Four rubber mounts carry each servo in its frame, and a screw through each must hold firmly without crushing the rubber flat, or the mount stops damping. The rubber is 3.8 mm high with a 3 mm bore and 6.6 mm outside; the screw is 2.6 mm with a head 4.5 mm across, pulls with about 200 N, and clamps against the frame's face at the mount's other end. That makes 80,000 liners a year, pushed in by the buyer's fingers and exposed to damp air.

The screw's pull needs a metal path from its head to the frame. A thin tube with a flange gives it: 3.3 outside and 2.7 inside, so the 2.6 screw passes and the rubber's 3 mm bore grips the barrel.

The barrel is 3.4 long under the flange, 0.4 less than the rubber. Tightening squeezes the rubber by that much, then the head meets metal and stops. The barrel's section is 2.8 mm², so 200 N makes 71 MPa. At its chamfered end 1.3 mm² is left, for 150 MPa, which work-hardened brass stands.

The flange, 5 across and 0.4 thick, spreads the load on the frame and keeps the rubber off it. At 80,000 a year, cold heading from a slug wastes far less than turning. Brass C260 is ductile enough to be pressed into a cup and pierced, and nickel plating keeps it from tarnishing. A 0.15 chamfer starts it into the rubber.

The part in CadQuery (millimetres):

```python
"""Eyelet. Lines a grommet, so that the mounting screw can't crush it; its flange stands on z = 0."""

import cadquery as cq

LEAD_IN = 0.15
EYELET_D, EYELET_BORE, EYELET_FLANGE_D, EYELET_FLANGE_T, EYELET_L = 3.3, 2.7, 5, 0.4, 3.4

result = (
    cq.Workplane("XY")
    .circle(EYELET_D / 2)
    .extrude(-EYELET_L)
    .faces("<Z")
    .edges()
    .chamfer(LEAD_IN)
    .union(cq.Workplane("XY").circle(EYELET_FLANGE_D / 2).extrude(EYELET_FLANGE_T))
    .faces(">Z")
    .workplane(origin=(0, 0, 0))
    .hole(EYELET_BORE)
)
```
